Design the screw that raises one corner of a cassette platform, 360 a year. Datum: the platform's underside at mid-setting, measured along the screw's axis.

At the datum a bronze seat has a 120 degree cone, 8 mm across its mouth, with a 4.5 mm hole. The screw bears in it and turns, with the platform up to 1 degree out of square. From 3 to 13 mm it runs in an M8 x 1 thread in a flange. Next comes a stainless steel jam nut, 6.8 mm high, tightened to 4 N m.

An M4 x 35 screw, fixed square to the platform, passes through the middle. Its head pulls with 160 N on a 9 mm washer at the far end.

Travel is 3 mm each way, set with a spanner beyond the nut. Up to 320 N presses on the seat. No grease; clean room.

Push and pull share one axis, so the screw is a tube: M8 x 1 outside, 5 mm bore. The M4 screw inside may lean 1 degree about the ball's centre; over the 22 mm to the far end that is 0.39 mm of its 0.5 mm clearance.

The bearing end is a ball of 6 mm radius. It touches the cone on a 6 mm circle, outside the bore and inside the thread's root, so the thread never rubs the seat.

Under the thread the wall is only 0.9 mm. The jam nut, silver-plated and at 4 N m, pulls about 3,300 N, or 210 MPa on 16 mm². Bar of 17-4PH, bought aged, carries that with plenty over. It is turned, drilled and threaded, then gets its flats on the mill, and is passivated.

The jam nut is stainless too, and stainless threads tightened dry can gall and seize. Grease is ruled out, so the nut's designer is asked for silver plate, 5 µm thick, on the nut; a plain one must not be fitted. On the flanks the silver takes 20 µm off the nut's pitch diameter, so the screw's thread is cut to 6g, which leaves at least 26 µm. Silver also cuts friction: at a nut factor of 0.15 instead of 0.2, 4 N m pulls the 3,300 N above instead of 2,500 N.

Length is 27.7 mm. With the screw 3 mm toward the platform, 4 mm still stands out of the nut for a spanner on the 7 mm flats.

The model, in FreeCAD:

```python
"""Jack screw. Hollow: its ball end pushes the platform, and the sprung draw screw inside it pulls.
z runs from the bore's edge in the ball end, away from the platform. At mid-setting z = 0 lies inside the seat, 0.84 mm from the brief's datum."""

from math import sqrt
import FreeCAD as App
import Part
from FreeCAD import Vector

JACK_D, JACK_L = 8, 27.7  # the M8 x 1 thread is 6g, to clear the silver in the jam nut
JACK_FLATS = 7
JACK_FLAT_L = 4.5
JACK_BORE, BALL_R = 5, 6  # the draw screw can lean 1.2 degrees about the ball's centre
BALL_RISE = sqrt(BALL_R**2 - (JACK_BORE / 2)**2)  # from the jack screw's end to its ball's centre


def ball_point(r):
    """The point of the ball end at radius r from the axis."""
    return Vector(r, 0, BALL_RISE - sqrt(BALL_R**2 - r**2))


# half section, from the bore out to the thread's diameter
bore_end = Vector(JACK_BORE / 2, 0, 0)
bore_top = Vector(JACK_BORE / 2, 0, JACK_L)
rim_top = Vector(JACK_D / 2, 0, JACK_L)
rim_end = ball_point(JACK_D / 2)
profile = Part.Wire([
    Part.LineSegment(bore_end, bore_top).toShape(),
    Part.LineSegment(bore_top, rim_top).toShape(),
    Part.LineSegment(rim_top, rim_end).toShape(),
    Part.Arc(rim_end, ball_point((JACK_BORE + JACK_D) / 4), bore_end).toShape(),
])
jack = Part.Face(profile).revolve(Vector(0, 0, 0), Vector(0, 0, 1), 360)

# flats
for y in (-JACK_FLATS / 2 - JACK_D, JACK_FLATS / 2):
    jack = jack.cut(Part.makeBox(JACK_D, JACK_D, JACK_FLAT_L,
                                 Vector(-JACK_D / 2, y, JACK_L - JACK_FLAT_L)))

result = jack
Part.show(result)
```
